- Holds the left brake's air chamber on a drive axle, and the inner end of the camshaft that it turns.
- Datum: axle centre; distances run left, back and up.
- Bolts to a pad on the iron axle housing, 48 mm back: two M10 at 266 mm left, 27 mm above and below the centre.
- Chamber: mounting face 152 mm back, centred 185 mm left and 88 mm up, two M10 studs 76 mm apart, one above the other. Its 12 mm push rod points forward and swings a little.
- Camshaft along the axle, 86 mm back at height 0, in a bush of 32 mm outside diameter whose flange rests 230 mm left and faces the middle.
- A 25 mm wide lever on the shaft swings at 185 mm left.
- The chamber pushes with 3 kN.
- Mud and water.
- 150 a year.

Foot, camshaft and chamber need three faces: one behind another, with one square to both between them. A single 10 mm S355 plate, laser-cut and bent twice, gives all three without a weld to pull them askew.

The chamber's 3 kN at 88 mm height tips the bracket with 264 N m. The foot's bolts are 54 mm apart, so each takes 4.9 kN, 31 mm from the web's middle. Over half of the 96 mm foot that bends the plate to about 190 MPa, and the chamber's 50 mm offset from the web adds about 90. At 280 MPa this is the hardest-worked spot, and the reason for 10 mm.

The bends have a 16 mm inside radius, gentle enough for thick plate. The chamber's face runs down to the foot's level, so the web is held along its whole height and doesn't twist.

The rod gets a 32 mm hole for its swing. The bush's seat is reamed after bending, since a bend is never exact enough for a shaft.

The model, in CadQuery:

```python
"""Left chamber bracket."""

import math
import cadquery as cq

TIGHT = 0.02
FACE_Y = 48
PAD_X, PAD, PAD_BOLT_Z = 266, (44, 76), 27
CAM_Y = 86
BUSH = (25, 32, 20, 39, 3.5)  # bore, outside, length, flange, flange thickness
CHAMBER_X = 185
CHAMBER_Y = 152
LEVER_L = 88
CHAMBER_STUDS = 76
BRACKET_T, BRACKET_BEND, BRACKET_X, BRACKET_FOOT, BRACKET_NECK, BRACKET_FACE, BRACKET_TIP, ROD_HOLE = 10, 16, 230, 48, 30, 52, 160, 32
BRACKET_SWEEP = (14, 20)  # where the web's upper edge turns up, behind the foot's bend, and its radius
METRIC = {8: (13, 5.3, 6.8, 9.2, 9, 1.25), 10: (16, 6.4, 8.4, 11.4, 11, 1.5), 12: (18, 7.5, 10.8, 14.4, 13.5, 1.75), 14: (21, 8.8, 12.8, 16, 15.5, 2), 20: (30, 12.5, 18, 24, 22, 2.5)}
SIDES = (-1, 1)


def polar(r, degrees):
    return r * math.cos(math.radians(degrees)), r * math.sin(math.radians(degrees))


def outline(corners):
    """A closed outline through (u, v) corners; a third number rounds that corner."""
    points = [c[:2] for c in corners]
    sketch = cq.Sketch().polygon(points + points[:1])
    for u, v, *radius in corners:
        if radius:
            sketch = sketch.vertices(cq.selectors.NearestToPointSelector((u, v, 0))).fillet(radius[0]).reset()
    return sketch


def sector(inner, outer, start, end):
    middle = (start + end) / 2
    return (
        cq.Sketch()
        .segment(polar(inner, start), polar(outer, start))
        .arc(polar(outer, start), polar(outer, middle), polar(outer, end))
        .segment(polar(outer, end), polar(inner, end))
        .arc(polar(inner, end), polar(inner, middle), polar(inner, start))
        .assemble()
    )


BRACKET_BENDS = (FACE_Y + BRACKET_T + BRACKET_BEND, CHAMBER_Y - BRACKET_T - BRACKET_BEND)  # where the web's flat begins and ends
BRACKET_HEEL, BRACKET_TOP = PAD_X + PAD[0] / 2, LEVER_L + BRACKET_NECK
BRACKET_HOLES = [(PAD_X, v * PAD_BOLT_Z) for v in SIDES]  # their bolts are tightened with the camshaft in both bushes
CHAMBER_HOLES = [(CHAMBER_X, LEVER_L + v * CHAMBER_STUDS / 2) for v in SIDES]


def bracket_foot():
    """The flat that is bolted to the housing, as (x, z)."""
    root = BRACKET_X + BRACKET_T + BRACKET_BEND
    return [(root, -BRACKET_FOOT), (BRACKET_HEEL, -BRACKET_FOOT, 6), (BRACKET_HEEL, BRACKET_FOOT, 6), (root, BRACKET_FOOT)]


def bracket_web():
    """The flat between the two bends, as (y, z)."""
    (near, far), (run, radius) = BRACKET_BENDS, BRACKET_SWEEP
    return [(near, -BRACKET_FOOT), (far, -BRACKET_FOOT), (far, BRACKET_TOP), (far - 12, BRACKET_TOP, 12), (near + run, BRACKET_FOOT, radius), (near, BRACKET_FOOT)]


def bracket_face():
    """The flat that carries the chamber, as (x, z). It runs down to the foot's level, so that the web bends and doesn't twist."""
    root, low, high = BRACKET_X - BRACKET_BEND, LEVER_L - BRACKET_FACE, LEVER_L + BRACKET_FACE
    return [(root, BRACKET_TOP), (root - 5, BRACKET_TOP, 3), (CHAMBER_X + 16, high, 12), (BRACKET_TIP, high, 22), (BRACKET_TIP, low, 22), (root - 10, -BRACKET_FOOT, 12), (root, -BRACKET_FOOT)]


def make_right_chamber_bracket():
    t, r, (near, far) = BRACKET_T, BRACKET_BEND, BRACKET_BENDS
    foot = cq.Workplane("XZ", origin=(0, FACE_Y, 0)).placeSketch(outline(bracket_foot())).extrude(-t)
    foot_bend = (
        cq.Workplane("XY", origin=(BRACKET_X + t + r, near, -BRACKET_FOOT))
        .placeSketch(sector(r, r + t, 180, 270))
        .extrude(2 * BRACKET_FOOT)
    )
    web = cq.Workplane("YZ", origin=(BRACKET_X, 0, 0)).placeSketch(outline(bracket_web())).extrude(t)
    face_bend = (
        cq.Workplane("XY", origin=(BRACKET_X - r, far, -BRACKET_FOOT))
        .placeSketch(sector(r, r + t, 0, 90))
        .extrude(BRACKET_FOOT + BRACKET_TOP)
    )
    face = cq.Workplane("XZ", origin=(0, CHAMBER_Y, 0)).placeSketch(outline(bracket_face())).extrude(t)

    bolt_holes = (
        cq.Workplane("XZ")
        .pushPoints(BRACKET_HOLES + CHAMBER_HOLES)
        .circle(METRIC[10][4] / 2)
        .extrude(-2 * CHAMBER_Y)
    )
    rod_hole = cq.Workplane("XZ").center(CHAMBER_X, LEVER_L).circle(ROD_HOLE / 2).extrude(-2 * CHAMBER_Y)
    bush_hole = (
        cq.Workplane("YZ", origin=(BRACKET_X, CAM_Y, 0))
        .circle((BUSH[1] - TIGHT) / 2)
        .extrude(2 * t, both=True)
    )
    return (
        foot.union(foot_bend)
        .union(web)
        .union(face_bend)
        .union(face)
        .cut(bolt_holes)
        .cut(rod_hole)
        .cut(bush_hole)
    )


result = make_right_chamber_bracket().mirror("YZ")
```
